A lift platform's tall guard post stands 186 mm behind the plane of its entry gate (gate's mid-plane to post's front face). The post is 31.75 mm square and 1,215 mm high from the floor. This part fences the space between post and gate with an upper rail, at least 1,100 mm up, and a lower one centred at 620 mm; it also carries the gate. Hinge lugs meet its upright's rear face at 675, 748, 1,072 and 1,145 mm. Two stops, 60 mm high and centred at 719 and 1,116 mm, are welded to the upright's front and outer faces; they reach inward in front of the gate and keep it from swinging forward. Two gate springs each push a 2.5 mm wire leg 8 mm deep into the rear face at 739 and 1,136 mm, 7 mm inward of its centre. A person may lean outward on the front corner with 500 N, or push the gate forward with 500 N, 333 mm from the upright. It works indoors, and 400 are made yearly.

Both rails and the upright can be one piece: a U lying on its side, open towards the post. Bending it from a single square tube leaves just two welded joints in the rails, both on the post's front face, and smooth corners where people step in.

The tube is 31.75 mm square to match the post, in mild steel S235. Both bends have a 50 mm centre-line radius, so one bending tool does them, and a 3 mm wall stands up to such a tight bend. The legs are 579 mm apart, with the upper one's top face at 1,215 mm, level with the post.

If the upper leg alone took the 500 N at the corner, it would see 500 × 0.186 = 93 N·m at the post, about 35 MPa. The gate's push twists the upright with 167 N·m, or 34 MPa in shear.

The spring legs get 3.5 mm holes through the rear wall, drilled after bending. The slack lets the wire be hooked in by hand.

The part in FreeCAD (millimetres):

```python
"""Far hoop.

The origin is where the centre lines of upper rail and upright meet, 1,199 mm above the floor;
x runs towards the post, y outward and z up. RAIL_TOP, MID_Z and HINGE_ZS count from 280 mm below the floor.
"""

import math

import FreeCAD as App
import Part
from FreeCAD import Vector

IN = 25.4
STOUT = 6.35
TUBE = 1.25 * IN
HEAVY = 3
HALF = 370
RAIL_Y = HALF - TUBE / 2
GATE_X, RAIL_TOP, MID_Z, RAIL_BEND = -130, 1495, 900, 50
RAIL_Z = RAIL_TOP - TUBE / 2
FAR_POST_X = 72
HINGE_Y = 354
HINGE_ZS = (955, 1352)
HINGE_H = 73
WIRE = 2.5
COIL_R = 7
COIL_PITCH = 2.8
COIL_TURNS = 19
COIL_FROM = 90
COIL_TO = 196
COIL_ANGLE = 360 * (COIL_TURNS + 1) + COIL_FROM - COIL_TO
COIL_H = COIL_PITCH * COIL_ANGLE / 360
LEG_HOLE = 3.5
LEG_HOLE_DEPTH = 6

HOOP_HOLES = [(HINGE_Y - RAIL_Y - COIL_R + (LEG_HOLE - WIRE) / 2, z + (HINGE_H + COIL_H) / 2 - RAIL_Z)
              for z in HINGE_ZS]
REACH = FAR_POST_X - TUBE / 2 - GATE_X
DROP = MID_Z - RAIL_Z


def rounded_square(side, radius):
    half = side / 2
    flat = half - radius
    mid = flat + radius * math.sqrt(0.5)
    edge = Part.LineSegment(Vector(REACH, half, -flat), Vector(REACH, half, flat)).toShape()
    corner = Part.Arc(Vector(REACH, half, flat), Vector(REACH, mid, mid), Vector(REACH, flat, half)).toShape()
    return Part.Wire([e.rotated(Vector(0, 0, 0), Vector(1, 0, 0), angle)
                      for angle in (0, 90, 180, 270) for e in (edge, corner)])


sag = RAIL_BEND * (1 - math.sqrt(0.5))
line = Part.Wire([
    Part.LineSegment(Vector(REACH, 0, 0), Vector(RAIL_BEND, 0, 0)).toShape(),
    Part.Arc(Vector(RAIL_BEND, 0, 0), Vector(sag, 0, -sag), Vector(0, 0, -RAIL_BEND)).toShape(),
    Part.LineSegment(Vector(0, 0, -RAIL_BEND), Vector(0, 0, DROP + RAIL_BEND)).toShape(),
    Part.Arc(Vector(0, 0, DROP + RAIL_BEND), Vector(sag, 0, DROP + sag), Vector(RAIL_BEND, 0, DROP)).toShape(),
    Part.LineSegment(Vector(RAIL_BEND, 0, DROP), Vector(REACH, 0, DROP)).toShape(),
])

bore = line.makePipeShell([rounded_square(TUBE - 2 * HEAVY, STOUT - HEAVY)], True, False)
blank = line.makePipeShell([rounded_square(TUBE, STOUT)], True, False).cut(bore)

holes = [Part.makeCylinder(LEG_HOLE / 2, LEG_HOLE_DEPTH, Vector(TUBE / 2, y, z), Vector(-1, 0, 0))
         for y, z in HOOP_HOLES]

result = blank.cut(holes).removeSplitter()
Part.show(result)
```
